Design the end head that holds the return pulley of a belt-driven linear module. Datum: the module's end face, its centre line and its underside.

- Module: 80 × 80 mm, upper edges bevelled 4 mm. Four M6 threads in its end, at ±32.5 mm, 9 and 67 mm up.
- Pulley: 69 mm over its flanges, 50 mm wide. Its fixed axle is 20 mm in diameter and 71.2 mm long, 41 mm up and 46 mm from the end face.
- The axle must move at least 8 mm outward to tension the belt. A plate on the outer end draws it.
- A cover strip is clamped on top by four M3 screws at ±28.5 mm, 74 and 86 mm from the end face.
- Crash: a stop 55 mm wide, from 26 to 71 mm up, pushes on the inner face with 11.5 kN.
- Room: 110 mm beyond the end face. Quantity: 800 a year.

Pulley, axle and screws all need openings that run along the module, so one hollow section can hold them all. I extrude it in 6063-T6, saw it, and face both ends to 92 mm.

The 52 × 72 mm window clears the pulley by 1 mm at each side and its flanges by 1.5 mm. A slot 72 × 20.3 mm guides the axle's ends and leaves 4 mm of wall outside. With the axle at 46 mm, the flanges end at 80.5 mm, so 11.5 mm remain for tensioning. The pulley set slides in from the open end.

Four 6.6 mm ports take long M6 screws into the module. In a crash the stop pushes 48.5 mm up, above the screws' middle, so the upper two carry 11.5 × 39.5 / 58 / 2 = 3.9 kN each and the lower two 1.8 kN each. The stop bears on only 1.5 mm beside the window, above and below the slot: 74 mm² and 155 MPa, which may mark the face.

The four M3 threads are the only cross machining. The head is powder-coated.

The model, in CadQuery:

```python
"""Idler head."""

import cadquery as cq

PITCH = {3: 0.5, 4: 0.7, 5: 0.8, 6: 1, 8: 1.25}
CLEAR = {3: 3.4, 4: 4.5, 5: 5.5, 6: 6.6, 8: 9}
BEARINGS = {  # bore, over the inner ring, outside, width
    "608": (8, 12.5, 22, 7), "6001": (12, 17.1, 28, 8), "6004": (20, 27, 42, 12),
    "3201": (12, 18, 32, 15.9), "3202": (15, 21, 35, 15.9)}
X_SIZE = 80
X_BEVEL = 4
X_HALF = X_SIZE / 2
X_PORTS = [(y, z) for y in (-32.5, 32.5) for z in (9, 67)]  # screw ports
IDLER_HEAD_LONG = 92
AXIS_Z = 41
WINDOW_HIGH = 72  # room for a pulley in a head
X_PULLEY_WIDE = 50
SHAFT = BEARINGS["6004"][0]
AXLE_HALF = 35.6
STRIP_CLAMP = dict(long=26, wide=70, drive=88, idler=80, bolts=(6, 28.5))
BOTH = (-1, 1)


def four(x, y, z=0):
    return [(a * x, b * y, z) for a in BOTH for b in BOTH]


def both_sides(half):
    """An outline from its right half."""
    return [*half, *((-u, v) for u, v in reversed(half) if u)]


def tapped(body, spots, d, depth):
    """Blind threads down from the spots, drilled three pitches deeper."""
    core, floor = round(d - PITCH[d], 1), depth + 3 * PITCH[d]
    cutter = (
        cq.Workplane("XZ")
        .polyline([
            (0, 0), (d / 2, 0), (d / 2, -depth), (core / 2, -depth),
            (core / 2, -floor), (0, -floor - 0.3 * core)])
        .close()
        .revolve(360, (0, 0), (0, 1))
    )
    for at in spots:
        body = body.cut(cutter.translate(at))
    return body


def x_body(length):
    """The square of a base module, bevelled along its upper edges."""
    return (
        cq.Workplane("YZ")
        .polyline(both_sides([(X_HALF, 0), (X_HALF, X_SIZE - X_BEVEL), (X_HALF - X_BEVEL, X_SIZE)]))
        .close()
        .extrude(length)
        .edges("|X").fillet(1.5)
    )


def opening(wide, high, radius, length):
    """A rounded opening along X, centred on the axle."""
    return (
        cq.Workplane("YZ", origin=(0, 0, AXIS_Z))
        .rect(wide, high)
        .extrude(length)
        .edges("|X").fillet(radius)
    )


def idler_head(length):
    notches = (
        cq.Workplane("YZ", origin=(0, 0, AXIS_Z))
        .rarray(X_SIZE, 28, 2, 2)
        .rect(2, 2.5)
        .extrude(length)
    )
    ports = cq.Workplane("YZ").pushPoints(X_PORTS).circle(CLEAR[6] / 2).extrude(length)
    return (
        x_body(length)
        .cut(opening(X_PULLEY_WIDE + 2, WINDOW_HIGH, 2, length))
        .cut(opening(2 * AXLE_HALF + 0.8, SHAFT + 0.3, 0.4, length))  # the axle slides here
        .cut(notches)
        .cut(ports)
    )


def strip_clamp_bolts(x, z):
    return [(x + u, v, z) for u, v, _ in four(*STRIP_CLAMP["bolts"])]


result = tapped(idler_head(IDLER_HEAD_LONG), strip_clamp_bolts(STRIP_CLAMP["idler"], X_SIZE), 3, 4.6)
```
